Design the blade for rotors that turn anticlockwise seen from above, two to a rotor. A pair lifts 74 N in hover at 3,300 rpm and 130 N at 4,400.

Each blade hinges on an upright 10 mm pivot, 43 mm from the rotor's axis, between two washers of 20 mm diameter that leave 9 mm for the root. It pulls on that pivot with about 2.5 kN. A 3 mm aluminium core plate is supplied for the root. It is 23 mm wide with fully round ends and runs from 11.5 mm behind the pivot to 23.5 mm beyond it, with a 10.2 mm hole and three 3.5 mm keying holes: two 11.5 mm beyond the pivot, 5.5 mm to either side of the middle line, and one on that line 18 mm beyond the pivot.

The next rotor's axis is 860 mm away, and the discs must stay 60 mm apart. Spray and crop dust hit the blade, and users break them often, so it must be cheap to replace: 3,000 a year before spares.

PA6-GF30, injection moulded over the core plate, gives a repeatable shape at a low piece price. That suits a part that gets broken.

The tip is 338 mm from the pivot, so the rotor measures 762 mm and neighbouring discs clear each other by 98 mm. The twist falls from 17 degrees near the root to 5.5 at the tip. This keeps the pitch near 230 mm a turn over the outer blade, 2π x 381 x tan 5.5° = 230 at the tip, so most of the span works at a similar advance. The blade is widest, about 60 mm, in its inner half and narrows to 25 mm at the tip.

The root is 9 mm thick and 28 mm wide, which covers the core plate by 2.5 mm at its edges. Small pin holes in both faces show where the mould holds the plate at mid-thickness. Thickness then drops from 4.4 mm at the neck to 1.8 mm at the tip. The neck bends most, and needs a spin test. Glass-filled nylon cracks from sharp inner corners, so a 1 mm radius runs all round the root on both faces, where it steps down to the neck. The neck carries on round the back of the root as a rim, which gives the radius room to run out.

CAD program (FreeCAD, mm):

```python
"""Blade CCW."""

import math

import FreeCAD as App
import Part
from FreeCAD import Vector

BLADE_BOLT_R = 43
BUSH_D = 10
PROP_R, BLADE_ROOT_T, BLADE_ROOT_W, BLADE_ROOT_L, BLADE_HOLE, BLADE_EDGE = 381, 9, 28, 26, BUSH_D + 0.2, 1
TANG_T, TANG_COVER, TANG_KEY_D, TANG_KEYS, TANG_PIN_D, TANG_PINS = 3, 2.5, 3.5, [(11.5, -5.5), (11.5, 5.5), (18, 0)], 2.5, [(7.5, -3), (7.5, 3)]
BLADE_ROOT_R = 1  # where the root steps down to the neck
# The neck starts behind the root and is wider, so that this radius runs all round
BLADE_NECK = [(-17, 14, -14, 0, 4.4, 0), (6, 17, -18, 0, 4.4, 0), (23, 17, -22, 5, 4.4, 0), (40, 17, -30.5, 13, 4.4, 1.2), (57, 19, -42, 17, 4.2, 2.2)]
BLADE_SPAN = [BLADE_NECK[-1], (113, 20, -40, 13, 4.2, 2.4), (169, 19.5, -35, 10, 3.8, 2.2), (225, 18, -29, 8, 3.2, 1.8),
              (281, 16.5, -21, 6.5, 2.6, 1.3), (PROP_R - BLADE_BOLT_R, 14, -11, 5.5, 1.8, 0.7)]


def tan(degrees):
    return math.tan(math.radians(degrees))


def holes(part, d, spots, z0, z1):
    """Upright holes in the part in hand."""
    return part.cut([Part.makeCylinder(d / 2, z1 - z0, Vector(x, y, z0)) for x, y in spots])


def blade_line(row, sense, side):
    """Points from the leading to the trailing edge on the upper (1) or lower (-1) face, or the middle (0)."""
    x, lead, trail, twist, thick, camber = row
    points = []
    for t in (0, 0.05, 0.15, 0.3, 0.5, 0.75, 1):
        y = lead + (trail - lead) * t
        half = BLADE_EDGE / 2 + (thick - BLADE_EDGE) / 2 * 2.6 * math.sqrt(t) * (1 - t)
        points.append(Vector(x, sense * y, y * tan(twist) + 4 * camber * t * (1 - t) + side * half))
    return points


def spline(points):
    curve = Part.BSplineCurve()
    curve.interpolate(Points=points, Parameters=[float(i) for i in range(len(points))])
    return curve.toShape()


def blade_section(row, sense):
    upper, lower = blade_line(row, sense, 1), blade_line(row, sense, -1)
    return Part.Wire([spline(upper), Part.makeLine(upper[-1], lower[-1]), spline(lower[::-1]), Part.makeLine(lower[0], upper[0])])


def blade_loft(rows, sense):
    return Part.makeLoft([blade_section(row, sense) for row in rows], True, False, False, 8)


def blade_root(inset, z):
    r = BLADE_ROOT_W / 2 - inset
    x = BLADE_ROOT_L - BLADE_ROOT_W / 2
    return Part.Wire([
        Part.Arc(Vector(x, -r, z), Vector(x + r, 0, z), Vector(x, r, z)).toShape(),
        Part.makeLine(Vector(x, r, z), Vector(0, r, z)),
        Part.Arc(Vector(0, r, z), Vector(-r, 0, z), Vector(0, -r, z)).toShape(),
        Part.makeLine(Vector(0, -r, z), Vector(x, -r, z)),
    ])


def make_blade_tang():
    """It is moulded into the root, which keys through its holes; together they bear 2.5 kN at full thrust."""
    tang = Part.Face(blade_root(TANG_COVER, -TANG_T / 2)).extrude(Vector(0, 0, TANG_T))
    tang = holes(tang, BLADE_HOLE, [(0, 0)], -TANG_T / 2, TANG_T / 2)
    return holes(tang, TANG_KEY_D, TANG_KEYS, -TANG_T / 2, TANG_T / 2)


def blade_body(sense):
    """The blade with its tang, and the holes that the mould's pins leave."""
    half = BLADE_ROOT_T / 2
    draft = half * tan(2)
    root = Part.makeLoft([blade_root(draft, -half), blade_root(0, 0), blade_root(draft, half)], True, True)
    body = root.fuse(blade_loft(BLADE_NECK, sense)).removeSplitter()
    # the root's foot is the only inner outline on the neck's faces
    foot = [edge for face in body.Faces for wire in face.Wires if not wire.isSame(face.OuterWire) for edge in wire.Edges]
    body = body.makeFillet(BLADE_ROOT_R, foot)
    body = body.fuse(blade_loft(BLADE_SPAN, sense)).removeSplitter()
    body = holes(body, BLADE_HOLE, [(0, 0)], -BLADE_ROOT_T, BLADE_ROOT_T)
    body = holes(body, TANG_PIN_D, TANG_PINS, TANG_T / 2, BLADE_ROOT_T)
    return holes(body, TANG_PIN_D, TANG_PINS, -BLADE_ROOT_T, -TANG_T / 2)


sense = 1

result = blade_body(sense).cut(make_blade_tang()).removeSplitter()
Part.show(result)
```
